- Base of a survey quadcopter's centre frame. Datum: vertical axis, nose to −y, arms on the diagonals.
- Arm clamps at radii 70 and 109 mm: M3 bolts 14 either side of the arm's line, 3 mm dowel on it.
- Battery bay below: M3 posts at x ±41.5, y −75, −39, 36, 87; tabs 8 x 2 at (±20, −79) and at x ±45, y −67, −48, 2, 78.
- Power board above: four M3 supports, 45 square.
- Rear panel 46 x 3, inner face y 87; M3 at (±7.5, 80.5).
- Canopy skirt, inside: lobes to 122.5 (radius 34.5), sides 88.5. M3 screws 98 along each arm, 27.5 clockwise; rear right 102, 26.
- M12 button: (76, 17). M12 sockets: (78, −2), (80, 36). Lead grommet, 12 mm: (6, −69.5).
- Speed controllers, 22 wide, tied at 50 along, 32 anticlockwise.
- Cooling air enters here.
- Landing: 1.1 kN up at outer clamps, 1 kN down at inner.
- 100 a year.

The plate has to place many neighbours accurately and carry clamp forces of about 1 kN. I laser-cut it from 2 mm 6061-T6, because a flat profile with many holes needs no tool. The metal also lets the board's standoffs be clinched into 4.2 mm holes, which laminate would not hold.

The outline follows the canopy skirt with 0.5 mm to spare. Dowel holes are 3.1 mm, so the dowels set the clamps, while the bolts have 3.4 mm clearance holes. The dowel and clinch holes are drilled for accuracy.

Tab slots are 2.3 mm wide with round ends, so square tab corners don't bind. A notch 46.5 mm wide locates the rear panel. Pairs of small slots take the cable ties.

Air comes in through a 32 mm hole under the power board and an 18 mm hole under each arm, between its clamps. Black anodising protects the cut edges and the faces.

CAD program (CadQuery, mm):

```python
"""Lower plate."""

import math
import cadquery as cq

ARM_ANGLES = (225, 315, 45, 135)  # the last arm carries the whip antenna
SHEET = 2
M3_CLEAR = 3.4
PRINT_PLAY = 0.5  # across the rear panel's notch
CLAMP_RS = (70, 109)
CLAMP_BOLTS = 28
PIN_HOLE = 3.1
SKIRT = (124, 36, 90)  # a lobed outline: to a lobe's tip, the lobe's radius, to the middle of a side
LOWER_PLATE = tuple(v - 2 for v in SKIRT)
ARM_WINDOW, ARM_WINDOW_R, MIDDLE_WINDOW = 18, 86, 32
CLINCH_HOLE = 4.2
BIG_GROMMET = (12, 8, 16, 2)
BOSS_AT = (98, -27.5)
KEY_BOSS_AT = (102, -26)  # this odd boss and the notch round the rear panel let the canopy, with its compass, go on one way only; its screw clears the bay
BAY_FRONT = -80
BAY_SIDE = 46
POST_X = 41.5
POST_YS = (-75, -39, 36, 87)
TAB, TAB_PLAY, RELIEF = 8, 0.15, 2.2  # the last is the width of the cable ties' slots
FRONT_TABS = (-20, 20)
SIDE_TABS = (-67, -48)
BRACKET_TABS = (2, 78)
DROP_AT = (6, -69.5)  # the leads of camera and payload pass down here
BOARD_HOLES = 45
REAR_W = 46
REAR_T = 3
REAR_SCREWS = (15, 80.5)
REAR_Y = SKIRT[2] - REAR_T
ESC, ESC_AT, TIE_R, TIE_W, TIE_T = (42, 22, 9), (53, 32), 50, 2.5, 1  # in each arm's frame
BUTTON_AT = (76, 17)
BUTTON_D = 12
DATA_ATS = ((78, -2), (80, 36))
QUARTERS = (0, 90, 180, 270)


def turned(x, y, angle):
    c, s = math.cos(math.radians(angle)), math.sin(math.radians(angle))
    return x * c - y * s, x * s + y * c


def on_arms(*points):
    """Points of an arm's frame, in plan, for all four arms."""
    return [turned(x, y, angle) for angle in ARM_ANGLES for x, y in points]


def corners(width, length, y=0):
    return [(i * width / 2, y + j * length / 2) for i in (-1, 1) for j in (-1, 1)]


CLAMP_HOLES = on_arms(*[(r, side * CLAMP_BOLTS / 2) for r in CLAMP_RS for side in (-1, 1)])
DOWEL_HOLES = on_arms(*[(r, 0) for r in CLAMP_RS])
BAY_POSTS = [(side * POST_X, y) for y in POST_YS for side in (-1, 1)]
BOSS_ATS = [BOSS_AT, BOSS_AT, BOSS_AT, KEY_BOSS_AT]
BOSS_HOLES = [turned(*at, angle) for at, angle in zip(BOSS_ATS, ARM_ANGLES)]
REAR_HOLES = [(side * REAR_SCREWS[0] / 2, REAR_SCREWS[1]) for side in (-1, 1)]


def lobed(tip, lobe, side):
    """Four round lobes on the diagonals, joined by hollow arcs."""
    a = (tip - lobe) / math.sqrt(2)
    hollow = (a * a + (side - a) ** 2 - lobe * lobe) / (2 * (lobe - side + a))
    f = lobe / (lobe + hollow)
    x, y = a * (1 - f), a + (side + hollow - a) * f
    outline = cq.Workplane("XY").moveTo(y, x)
    for q in QUARTERS:
        outline = (
            outline
            .threePointArc(turned(tip, 0, q + 45), turned(x, y, q))
            .threePointArc(turned(0, side, q), turned(-x, y, q))
        )
    return outline.close()


def tab_slots():
    """The slots that take the bay panels' tabs, alike in the lower plate and the floor."""
    wide = SHEET + 2 * TAB_PLAY
    return (
        cq.Workplane("XY")
        .pushPoints([(x, BAY_FRONT + SHEET / 2) for x in FRONT_TABS])
        .slot2D(TAB + wide, wide)
        .pushPoints([(side * (BAY_SIDE - SHEET / 2), y) for y in SIDE_TABS + BRACKET_TABS for side in (-1, 1)])
        .slot2D(TAB + wide, wide, 90)
        .extrude(SHEET)
    )


plate = (
    lobed(*LOWER_PLATE)
    .extrude(SHEET)
    .pushPoints([(0, REAR_Y + REAR_T)])  # a notch locates the rear panel
    .rect(REAR_W + PRINT_PLAY, 2 * REAR_T)
    .cutBlind(SHEET)
    .cut(tab_slots())
)
plate = (
    plate
    .pushPoints(CLAMP_HOLES + BAY_POSTS + REAR_HOLES + BOSS_HOLES)
    .circle(M3_CLEAR / 2)
    .pushPoints(DOWEL_HOLES)
    .circle(PIN_HOLE / 2)
    .pushPoints(corners(BOARD_HOLES, BOARD_HOLES))
    .circle(CLINCH_HOLE / 2)
    .pushPoints([(0, 0)])
    .circle(MIDDLE_WINDOW / 2)  # cooling air comes in here and under the arms
    .pushPoints(on_arms((ARM_WINDOW_R, 0)))
    .circle(ARM_WINDOW / 2)
    .pushPoints([DROP_AT])
    .circle(BIG_GROMMET[0] / 2)
    .pushPoints([BUTTON_AT, *DATA_ATS])
    .circle(BUTTON_D / 2 + 0.1)
    .cutBlind(SHEET)
)
for angle in ARM_ANGLES:  # slots for the cable ties
    plate = (
        plate
        .pushPoints([turned(TIE_R, ESC_AT[1] + side * (ESC[1] + TIE_T) / 2, angle) for side in (-1, 1)])
        .slot2D(TIE_W + RELIEF, RELIEF, angle)
        .cutBlind(SHEET)
    )

result = plate
```
